This rail is one of two feet under an open wafer cassette that is baked at up to 400 °C and washed afterwards. Heights are from the foot face, lengths from the middle slot. A locating bar enters a 20 mm wide notch at length 0. Two cross rods with 4.1 mm ends, 2.5 mm long, meet the rail at height 33.3, lengths ±92. Two side brackets, 2.5 mm thick, reach into it above height 39.3, between lengths 80.5 and 83 at each end; the one at the positive end is the datum. Rods and brackets are welded to the rail. Wafer rims come down to height 34.3 within ±80. The cassette can also stand on its negative end, where the rail must touch a bench at length −101.6; at the positive end it must stay inside +101.6. It carries 12 N in use and 50 N when a rod is pulled. We need 600 a year.

A flat profile answers all of this, so I laser-cut it from 2.5 mm 316L and drill the two 4.2 mm rod seats. The strip is 32.3 mm high, 2 mm below the wafer rims. Two windows 16 mm high open it to vapour and save mass, leaving 6.4 mm between them and along the foot, narrowing to 3.6 mm at the notch.

An ear rises at each end, with a step for the bracket. The step bears hard on the bracket at the positive end and leaves 0.15 mm at the other, so only one face sets the position.

The foot edge stops 5 mm short of the bench end, then slopes to a heel that reaches −101.6. The positive end stops at +101.0. The notch is a V 4.5 mm deep with a 3 mm wide round root reaching 6 mm, which leaves no sharp corner at the bottom.

CAD program (OpenSCAD, mm):

```openscad
// Foot rail, flat in the xy plane. x is the height less 114.3, so the foot face lies at x = -114.3;
// y is the length from the middle slot.

$fn = 96;

SHEET = 2.5;
LENGTH = 203.2;
MID = LENGTH / 2;
TAB_PLAY = 0.15;
RELIEF = 0.6;  // the positive end stops this far short of +101.6
CORNER_R = 2.5;
COMB_LENGTH = 160;  // combs: the toothed strips that hold the wafers, between the brackets
RINSE_GAP = 0.5;  // open seam between a comb's end and its bracket
FOOT_Y = -114.3;
FOOT_BACK_Y = -82;
EAR_Y = -63;
EAR_TOP_Y = -85;
EAR_BOTTOM_Y = -68;
EAR_TIP = 2.5;
EAR_R = 4;
FOOT_RELIEF = 5;  // the foot's edge ends this far short of the bench end, y = -101.6
HEEL_Y = -85;  // from here the ear at the negative end lies flat on the bench, so that the cassette stands without rocking
TONGUE_Y = -75;  // each bracket's tongue lies in a step of the ear, hard against it at the positive end
FOOT_WEB = 6.4;
FOOT_WINDOW = 16;
FOOT_WINDOW_R = 3.5;
NOTCH_WIDTH = 20;
NOTCH_V = 4.5;
NOTCH_DEPTH = 6;
NOTCH_ROOT = 3;
TIE_Y = -81;
TIE_SPAN = 184;
ROD_HOLE = 4.2;
BRACKET_IN = COMB_LENGTH / 2 + RINSE_GAP;
BRACKET_OUT = BRACKET_IN + SHEET;

top = MID - RELIEF;
bottom = FOOT_RELIEF - MID;
ear = BRACKET_OUT + EAR_TIP;
eps = 0.01;

// each corner: x, y, radius
corners = [
    [FOOT_Y, bottom, CORNER_R],
    [HEEL_Y, -MID, EAR_R],
    [EAR_BOTTOM_Y, -MID, EAR_R],
    [EAR_Y, -ear, EAR_R],
    [EAR_Y, ear, EAR_R],
    [EAR_TOP_Y, top, EAR_R],
    [FOOT_Y, top, CORNER_R]
];

function xy(c) = [c[0], c[1]];
function unit(v) = v / norm(v);

// centre of the arc that rounds corner p between its neighbours a and b
function arc_centre(a, p, b, r) =
    let (u = unit(a - p), v = unit(b - p))
    p + r * (u + v) / abs(u[0] * v[1] - u[1] * v[0]);

// convex polygon with a radius of its own at each corner
module rounded_polygon(c) {
    n = len(c);
    hull()
        for (i = [0 : n - 1])
            translate(arc_centre(xy(c[(i + n - 1) % n]), xy(c[i]), xy(c[(i + 1) % n]), c[i][2]))
                circle(r = c[i][2]);
}

module rounded_window(width, height, r) {
    translate([r, r])
        offset(r = r)
            square([width - 2 * r, height - 2 * r]);
}

module notch() {
    polygon([
        [-eps, -NOTCH_WIDTH / 2], [0, -NOTCH_WIDTH / 2], [NOTCH_V, 0],
        [0, NOTCH_WIDTH / 2], [-eps, NOTCH_WIDTH / 2]
    ]);
    hull()
        for (side = [-1, 1])
            translate([side * (NOTCH_DEPTH - NOTCH_ROOT / 2), 0])
                circle(d = NOTCH_ROOT);
}

module outline() {
    difference() {
        rounded_polygon(corners);

        // room for the wafers, and for the brackets' tongues
        for (room = [[FOOT_BACK_Y, BRACKET_IN, 0], [TONGUE_Y, BRACKET_OUT, TAB_PLAY]])
            translate([room[0], -room[1] - room[2]])
                square([EAR_Y - room[0] + eps, 2 * room[1] + room[2]]);

        for (span = [[bottom + FOOT_WEB, -FOOT_WEB / 2], [FOOT_WEB / 2, top - FOOT_WEB]])
            translate([FOOT_Y + FOOT_WEB, span[0]])
                rounded_window(FOOT_WINDOW, span[1] - span[0], FOOT_WINDOW_R);

        // centring notch at the middle slot
        translate([FOOT_Y, 0])
            notch();

        for (side = [-1, 1])
            translate([TIE_Y, side * TIE_SPAN / 2])
                circle(d = ROD_HOLE);
    }
}

linear_extrude(height = SHEET)
    outline();
```
